One of two equal doors closing the front of an electrical cabinet; turned over, the same door serves left or right.

- Opening: 300 mm wide, 580 mm high, in a frame 40 mm deep.
- Two hinges lie on the outside, 207 mm above and below mid-height. Each holds the door by two M6 screws 38 mm apart, 20 mm from the opening's edge.
- Magnetic catches of 20 N touch the door's inner face at top and bottom, centred 88 mm from the free edge, 1.5 mm behind the frame's front plane.
- A bought recessed pull snaps into a 38 x 100 mm cut-out in a wall 1.5 mm thick.
- An earth lead ends on an M4 stud.
- It swings 175° by hand.
- Quantity: 120 a year.

The magnets need steel, and the pull and the catch faces both call for a 1.5 mm wall. So the door is one sheet of DC01, laser cut, folded and powder coated.

At 296 x 576 mm it has 2 mm of gap all round. A flat sheet this size would flex when pulled at one edge, so all four edges are folded back 20 mm. The weight is about 2.3 kg.

Four 8.7 mm holes beside the hinge edge take pressed-in M6 nuts, since 1.5 mm is too thin to tap. The pull's cut-out is centred 43 mm from the free edge, where the hand has most leverage.

A 4 mm hole for the earth stud is at mid-height in the hinge-side flange. There the lead moves least, and the hole stays in the right place when the door is turned over for the other side.

CAD program (CadQuery, mm):

```python
"""Front door."""

from math import dist, sqrt
import cadquery as cq

UP = (0, 0, 1)
CLINCH_HOLE = {3: 4.2, 4: 5.4, 6: 8.7}
SHEET = 1.5


def mirrored(*spots):
    return [(x, side * y) for x, y in spots for side in (1, -1)]


CABINET = 720
PROFILE = 40
FRAME_H = 660
RAIL_L, OPENING_H = CABINET - 2 * PROFILE, FRAME_H - 2 * PROFILE
DOOR_GAP, DOOR_DEEP = 2, 20
DOOR_H = OPENING_H - 2 * DOOR_GAP
FRONT_DOOR_W = (RAIL_L - PROFILE) / 2 - 2 * DOOR_GAP
HINGE_Y = 207
HINGE_SCREW_Y = 19
PULL_CUT = (38, 100)
PULL_IN = 43
DOOR_EARTH_Z = 12


def flange(a, b, t, height, ears=0):
    """Folds a flange up from the edge a-b of a sheet that lies left of it; inside radius t, height over the outer skin."""
    along = (cq.Vector(*b) - cq.Vector(*a)).normalized()
    across = cq.Plane(origin=(*a, 0), xDir=along.cross(cq.Vector(*UP)), normal=along * -1)
    s = sqrt(0.5)
    bend = (
        cq.Workplane(across)
        .moveTo(0, 0)
        .threePointArc((2 * t * s, 2 * t * (1 - s)), (2 * t, 2 * t))
        .lineTo(t, 2 * t)
        .threePointArc((t * s, 2 * t - t * s), (0, t))
        .close()
        .extrude(-dist(a, b))
    )
    wall = (
        cq.Workplane(across)
        .workplane(offset=ears)
        .polyline([(t, 2 * t), (2 * t, 2 * t), (2 * t, height), (t, height)])
        .close()
        .extrude(-(dist(a, b) + 2 * ears))
    )
    return bend.union(wall)


def pan(w, h, deep, t):
    """A sheet with its outer skin on z = 0 and all four edges folded up."""
    x, y = w / 2 - 2 * t, h / 2 - 2 * t
    body = cq.Workplane("XY").rect(2 * x, 2 * y).extrude(t)
    for a, b in (
        ((-x + 0.5, -y), (x - 0.5, -y)),
        ((x, -y + 0.5), (x, y - 0.5)),
        ((x - 0.5, y), (-x + 0.5, y)),
        ((-x, y - 0.5), (-x, -y + 0.5)),
    ):
        body = body.union(flange(a, b, t, deep, ears=t + 0.2))
    return body


def door_nuts(width):
    return mirrored(*[(PROFILE / 2 - DOOR_GAP - width / 2, HINGE_Y + dy) for dy in (-HINGE_SCREW_Y, HINGE_SCREW_Y)])


def door_pan(width):
    """Hinges on -x, pull on +x."""
    nuts = cq.Workplane("XY").pushPoints(door_nuts(width)).circle(CLINCH_HOLE[6] / 2).extrude(SHEET)
    pull = (
        cq.Workplane("XY")
        .center(width / 2 - PULL_IN, 0)
        .rect(*PULL_CUT)
        .extrude(SHEET)
        .edges("|Z")
        .fillet(1)
    )
    return pan(width, DOOR_H, DOOR_DEEP, SHEET).cut(nuts).cut(pull)


def make_front_door():
    earth = cq.Workplane("YZ").center(0, DOOR_EARTH_Z).circle(4 / 2).extrude(-FRONT_DOOR_W)
    return door_pan(FRONT_DOOR_W).cut(earth)


result = make_front_door()
```
